I need the shaft that picks one of eight setting wheels in a print head and turns it. You pull a knob to choose the wheel, then twist.

Measure along the shaft from the head's middle plane, plus toward the knob. The wheels are 2.18 mm thick at 2.2 mm pitch, the first centred at -7.7 and the last at +7.7. Each has a 7.24 mm bore with eight notches, 1.5 mm wide, reaching 4.8 mm from the axis. The wall on the knob's side runs from 8.9 to 11.5, with a 7.3 mm bore. The other wall has a blind 7.3 mm bore from -8.9 to -13.

A pointer's yoke, 3.8 mm thick with a 5.7 mm hole, must travel with the shaft, just outside the first wall. Beyond it comes the knob: a hexagon socket, 4.8 mm across flats, ending at 20.6, and a 2.2 x 9.5 screw whose head seats at 22.1. Fingers pull with about 6 N. It runs dry; 200,000 a year.

Only one wheel may turn, so the lugs have to be thinner than a wheel: 1.1 mm against 2.18. Four of them stand round the shaft at -7.7, reaching 4.6 mm from the axis. They are 1.2 mm wide for the 1.5 mm notches, and their sides are pointed so that they find a notch when they arrive slightly turned.

Acetal slides dry through wheels and walls. The 7 mm shaft ends in a shoulder at 11.5. A 5.4 mm neck follows for the yoke, which is trapped between shoulder and knob with 0.15 mm of play. The end is a hexagon of 4.6 mm across flats.

The shaft is cored 3.6 mm from the tip, which leaves a 1.7 mm wall. A 1.8 mm pilot from the other end meets that core and gives the screw 8 mm of thread. At the last column the tip has left its blind bore, and only the knob-side wall and the wheels next to it steady the shaft, so it has a 0.8 mm chamfer to find its way back.

The model, in CadQuery:

```python
"""Selector."""

import math

import cadquery as cq

fine_slope = 0.6
arm_in = 11.5
head_half = arm_in
case_pilot_d = 1.8
columns = 8
column_pitch = 2.2
column_y = [(k - (columns - 1) / 2) * column_pitch for k in range(columns)]
shaft_d, stub_d, hex_af, lug_r, lug_half, shaft_tip, shaft_step, shaft_end = 7, 5.4, 4.6, 4.6, 0.55, 12, 10, 20.6
yoke_t = 3.8
knob_from = head_half + yoke_t + 0.15


def side(level=0):
    """A plane square to the shaft, so far from the head's middle plane toward the tip (the brief's minus)."""
    return cq.Workplane("XZ", origin=(0, -level, 0))


def both_sides(half):
    return [*half, *[(-x, y) for x, y in half[::-1]]]


# Slides through the wheels; four pointed lugs find the notches of one wheel and turn it
lugs = (
    cq.Workplane("YZ", origin=(0, column_y[0], 0))
    .polyline(both_sides([(lug_half - 0.35, 0.6), (lug_half, 0.25), (lug_half, -0.25), (lug_half - 0.35, -0.6)]))
    .close()
    .extrude(lug_r, both=True)
)
shaft = side(shaft_tip).circle(shaft_d / 2).extrude(-shaft_tip - head_half)
shaft = shaft.faces("<Y").edges().chamfer(0.8)
stub = side(-head_half).circle(stub_d / 2).extrude(head_half - knob_from)
hexagon = side(-head_half).polygon(6, hex_af / math.cos(math.pi / 6)).extrude(head_half - shaft_end)
shaft = (
    shaft.union(stub)
    .union(hexagon)
    .union(lugs)
    .union(lugs.rotate((0, 0, 0), (0, 1, 0), 90))
)

tip_bore = (
    cq.Workplane("ZX", origin=(0, -shaft_tip, 0))
    .circle(3.6 / 2)
    .extrude(shaft_tip + shaft_step, taper=fine_slope)
)
pilot_bore = side(-shaft_end).circle(case_pilot_d / 2).extrude(shaft_end - shaft_step, taper=fine_slope)

result = shaft.cut(tip_bore).cut(pilot_bore)
```
